The head sits on top of a pipette's thin piston rod. A spring lifts it against the setting spindle, so that the rod follows every movement of the plunger. Levels are in mm below the spindle's end.
- Spindle: steel, with a flat end of Ø1.2 and a sloped edge. It pushes the head down by 11 mm and also turns on it when the volume is set.
- Rod: steel, Ø1.785, upper end at 1.3, necked to Ø1.385 between 3.1 and 4.3. It must not work loose, as any play would change the volume.
- Spring: Ø6.1 outside, Ø5 inside, upper end at 2.5; 3.7 N at the top of the travel, 7.2 N at the bottom.
- O-ring drag on the rod: estimated at up to 0.5 N, in both directions.
- Surrounding bore: Ø6.8 at its narrowest. At full travel the next part below is at 12.5.
- Quantity: 50,000 a year.

A Ø1.8 rod offers the spring nothing to push on, so it gets a head, moulded straight over it in acetal. The plastic fills the rod's neck and locks it lengthwise without play. The neck's step has an area of π/4 × (1.785² − 1.385²) = 1 mm², so 0.5 N of drag is only 0.5 MPa.

The spindle bears on 1.3 mm of acetal and not on the rod's end. Steel on acetal turns easily, and the contact is so near the axis that it adds almost nothing to the dial's torque. At full travel the spring and the drag give (7.2 + 0.5) N / 1.13 mm² = 6.8 MPa.

The disc is Ø6.1, as wide as the spring, and has 0.35 mm a side in the narrowest bore. Its 2.5 mm thickness puts the spring's seat at the right level. Below it a stub of Ø4.8, tapering to Ø4.6, centres the spring. The stub ends at 7 mm, so the rod is held over 5.7 mm and the head stays clear of the part below.

CAD program (build123d, mm):

```python
"""Piston head."""

from build123d import *

ROD_D, ROD_L, ROD_NECK = 1.785, 67, 0.2
DISC_T = 2.5
PISTON_HEAD_L = 7
HEAD_FLOOR = 1.3


def turned(*points):
    """A solid of revolution about z, from (radius, height) points; a third number rounds that corner."""
    half = Face(Wire.make_polygon([(r, 0, z) for r, z, *_ in points]))
    for r, z, corner in (point for point in points if len(point) == 3):
        half = half.fillet_2d(corner, half.vertices().sort_by_distance((r, 0, z))[:1])
    return Solid.revolve(half, 360, Axis.Z)


ROD_PROFILE = [(ROD_D / 2 - less, -z) for less, z in ((0, 0), (0, 1.5), (ROD_NECK, 1.8), (ROD_NECK, 3), (0, 3.3), (0, ROD_L - 1), (0.35, ROD_L))]


def make_piston_rod():  # a neck keys the head, a lead-in spares the O-ring
    with BuildPart() as rod:
        add(turned((0, 0), *ROD_PROFILE, (0, -ROD_L)))
    return rod.part


with BuildPart() as head:
    add(turned((0, 0), (3.05, 0), (3.05, -DISC_T), (2.4, -DISC_T), (2.3, -PISTON_HEAD_L), (0, -PISTON_HEAD_L)))
    with Locations((0, 0, -HEAD_FLOOR)):
        add(make_piston_rod(), mode=Mode.SUBTRACT)

result = head.part
```
